- Catches the threads under an embroidery machine's needle plate and cuts them against a fixed blade.
- Datum: the needle hole, 2 mm across; distances run to the rear.
- Fixed blade: straight edge at 18 mm. The knife slides flat against its underside.
- The hook's rim turns 0.9 mm below that face, between 0.6 and 14 mm.
- Guide: a channel 8.2 mm wide from 26 to 66 mm; a sprung ball at 37.5 mm presses the knife up.
- Drive: a carrier block under the knife's tail, from 94 to 110 mm. It moves 27 mm forward and back in about 0.2 s, with some 19 N.
- It must catch on the way back, and be clear of the needle at rest.
- 200 a year.

The 0.9 mm over the hook decides the thickness: 0.6 mm leaves about 0.3 mm of air. A strip that thin must hold an edge, so I use O1 tool steel, laser cut, hardened to 60 HRC and then ground on the shearing face.

The body is 8 mm wide, for the 8.2 mm channel. At rest the pointed nose begins about 8.5 mm behind the needle hole. A barb stands at 24 mm; the stroke carries it to 3 mm ahead of the hole's centre, 2 mm past its rim. On the way back the threads fall behind the barb into a funnel, then through a 0.6 mm slit into a 2 mm eye.

The eye rests at 20.5 mm, so its front rim has passed the fixed edge by 1.5 mm and the cut is complete. A bevel from below thins the eye's cutting rim to 0.3 mm. Two M3 screws, 9 mm apart, hold the tail square on its carrier.

CAD program (build123d, mm):

```python
"""Moving knife."""

from collections import namedtuple
from build123d import *

RIGHT = (1, 0, 0)
BACK = (0, 1, 0)
UP = (0, 0, 1)
BOTH = (1, -1)
PLATE_THICK = 2.5
KNIFE_THICK = 0.6
KNIFE_PIN = (102, -10)
NOSE_TOP = -PLATE_THICK - KNIFE_THICK
KNIFE_TOP = NOSE_TOP - 0.01
KNIFE_LOW = KNIFE_TOP - KNIFE_THICK
KNIFE_EYE_Y = 20.5
BUTTON = "Button screw"
SUNK = "Countersunk screw"
CLEARANCE = {2.9: 3.4, 3: 3.4, 4: 4.5, 5: 5.5, 6: 6.6, 8: 9, 10: 11}
Pattern = namedtuple("Pattern", "kind d length grip seats")


def screws(kind, d, length, grip, way, points, mirrored=False):
    """Screws whose heads bear at the points and look along way; grip is what they pass before their thread."""
    seats = [(p, way) for p in points]
    return Pattern(kind, d, length, grip, seats + [((-p[0], *p[1:]), (-w[0], *w[1:])) for p, w in seats if mirrored])


KNIFE_SCREWS = screws(BUTTON, 3, 5, KNIFE_THICK, UP, [(0, KNIFE_PIN[0] + 4.5 * s, KNIFE_TOP) for s in BOTH])
CUT = Mode.SUBTRACT
HERE = Location()
ALONG = {"x": RIGHT, "y": BACK, "z": UP}
STANDING, HANGING = (Align.CENTER, Align.CENTER, Align.MIN), (Align.CENTER, Align.CENTER, Align.MAX)


def on(point, way=UP, x=None):
    """A place whose z looks along way."""
    return Plane(point, x_dir=x or (BACK if abs(way[0]) > 0.9 else RIGHT), z_dir=way).location


def across(axis, at):
    """The sketch plane square to an axis: (y, z) for x, (x, z) for y, (x, y) for z."""
    return {"x": Plane.YZ.offset(at), "y": Plane.XZ.offset(-at), "z": Plane.XY.offset(at)}[axis]


def outline(points, plane):
    """A sketch through the points; a third number rounds that corner."""
    if sum(a[0] * b[1] - a[1] * b[0] for a, b in zip(points, [*points[1:], points[0]])) < 0:
        points = points[::-1]
    with BuildSketch(plane) as sketch:
        Polygon(*[p[:2] for p in points], align=None)
        for u, v, radius in (p for p in points if len(p) > 2 and p[2]):
            fillet(sketch.vertices().sort_by_distance((u, v, 0))[0], radius)
    return sketch.sketch


def prism(axis, start, end, points, mode=Mode.ADD):
    extrude(outline(points, across(axis, min(start, end))), abs(end - start), dir=ALONG[axis], mode=mode)


def rod(axis, start, end, d, centres=((0, 0),), mode=Mode.ADD):
    with BuildSketch(across(axis, min(start, end))) as sketch:
        with Locations(*centres):
            Circle(d / 2)
    extrude(sketch.sketch, abs(end - start), dir=ALONG[axis], mode=mode)


def bore(axis, start, end, d, centres=((0, 0),)):
    rod(axis, start, end, d, centres, CUT)


def drill(places, d, depth):
    with Locations(*places):
        Cylinder(d / 2, depth, align=HANGING, mode=CUT)


def seats(pattern, down=0, at=HERE):
    return [at.inverse() * on(p, w) * Pos(0, 0, -down) for p, w in pattern.seats]


def clear(*patterns, at=HERE):
    """Clearance holes."""
    for s in patterns:
        drill(seats(s, 0, at), CLEARANCE[s.d], s.grip)
        if s.kind == SUNK:
            with Locations(*seats(s, 0, at)):
                Cone(s.d / 2, 1.13 * s.d, 0.63 * s.d, align=HANGING, mode=CUT)


with BuildPart() as p:
    prism("z", KNIFE_LOW, KNIFE_TOP, [(-1.5, 8, 0.5), (4, 16), (4, 24), (3.2, 24), (0.3, KNIFE_EYE_Y + 1.5), (0.3, KNIFE_EYE_Y), (-0.3, KNIFE_EYE_Y), (-0.3, 26), (4, 36),
                                      (4, KNIFE_PIN[0] + 8), (-4, KNIFE_PIN[0] + 8), (-4, 13)])
    bore("z", KNIFE_LOW, KNIFE_TOP, 2, [(0, KNIFE_EYE_Y)])
    with Locations((0, KNIFE_EYE_Y, KNIFE_LOW)):
        Cone(1.3, 1, 0.3, align=STANDING, mode=CUT)
    clear(KNIFE_SCREWS)

result = p.part
```
